Two of these a year join a trimmer's spool housing to its motor shaft, at 9,000 rpm. Depths are from the motor's lower face. The shaft is 5 mm across, ends at 22 mm and has a 2 mm cross hole at 16 mm; the motor's bearing boss ends at 4.5 mm. The plastic spool housing starts at 11 mm, with a round socket of 16.2 mm down to 19 mm, then a hexagonal one, 10.2 mm across flats, to 34.5 mm. An M5 screw comes up the centre from below and must hold housing and spool on. Torque is up to 0.4 N m, and a side push of up to 75 N can act at 47 mm.

Runout matters most at 9,000 rpm, so outside and bore are turned and reamed in one chucking, from 6061 bar. The round part, 16 mm across and 13 mm long, starts at 6 mm, clear of the bearing boss, and centres the plastic housing. Below it a 10 mm hexagon, 15 mm long, drives the housing without loading its screw.

The 5 mm bore is 17 mm deep, which leaves 1 mm past the shaft's end. A 2 mm spring pin crosses both: 0.4 N m puts 400 / 5 = 80 N on each shear plane, far below what such a pin bears. The pin is as long as the 16 mm diameter, and the housing's round socket covers its ends, so it can't fly out. The foot is threaded M5 for 9.5 mm.

CAD program (CadQuery, mm):

```python
"""Arbor. z points up, and the motor's lower face is at z = -5."""

import math

import cadquery as cq

PITCH = {2: 0.4, 2.5: 0.45, 3: 0.5, 4: 0.7, 5: 0.8, 6: 1, 8: 1.25}
SPRING_PIN_D = 2
LEAD_IN = 0.5
CUTTER_FACE = -5
CUTTER_SHAFT = 5
ARBOR_D, ARBOR_L, ARBOR_HEX, ARBOR_HEX_L, ARBOR_BORE_L, ARBOR_THREAD_L = 16, 13, 10, 15, 17, 9.5
ARBOR_TOP, ARBOR_PIN_Z = CUTTER_FACE - 6, CUTTER_FACE - 16
ARBOR_SHOULDER, ARBOR_FOOT = ARBOR_TOP - ARBOR_L, ARBOR_TOP - ARBOR_L - ARBOR_HEX_L


def hexagon(flats, z):
    radius = flats / 2 / math.cos(math.radians(30))
    angles = [math.radians(30 + 60 * i) for i in range(6)]
    return (
        cq.Workplane("XY", origin=(0, 0, z))
        .polyline([(radius * math.cos(a), radius * math.sin(a)) for a in angles])
        .close()
    )


ARBOR_PIN = (
    cq.Workplane("YZ", origin=(0, 0, ARBOR_PIN_Z))
    .circle(SPRING_PIN_D / 2)
    .extrude(ARBOR_D / 2, both=True)
)

arbor = (
    cq.Workplane("XY", origin=(0, 0, ARBOR_SHOULDER))
    .circle(ARBOR_D / 2)
    .extrude(ARBOR_L)
    .faces(">Z").edges().chamfer(LEAD_IN)
    .union(hexagon(ARBOR_HEX, ARBOR_FOOT).extrude(ARBOR_HEX_L).faces("<Z").edges().chamfer(0.3))
    .faces(">Z").workplane(origin=(0, 0, ARBOR_TOP))
    .hole(5 - PITCH[5])
    .faces(">Z").workplane(origin=(0, 0, ARBOR_TOP))
    .cskHole(CUTTER_SHAFT, CUTTER_SHAFT + 2 * 0.3, 90, ARBOR_BORE_L)
    .faces("<Z").workplane(origin=(0, 0, ARBOR_FOOT))
    .hole(5, ARBOR_THREAD_L)
    .cut(ARBOR_PIN)
)

result = arbor
```
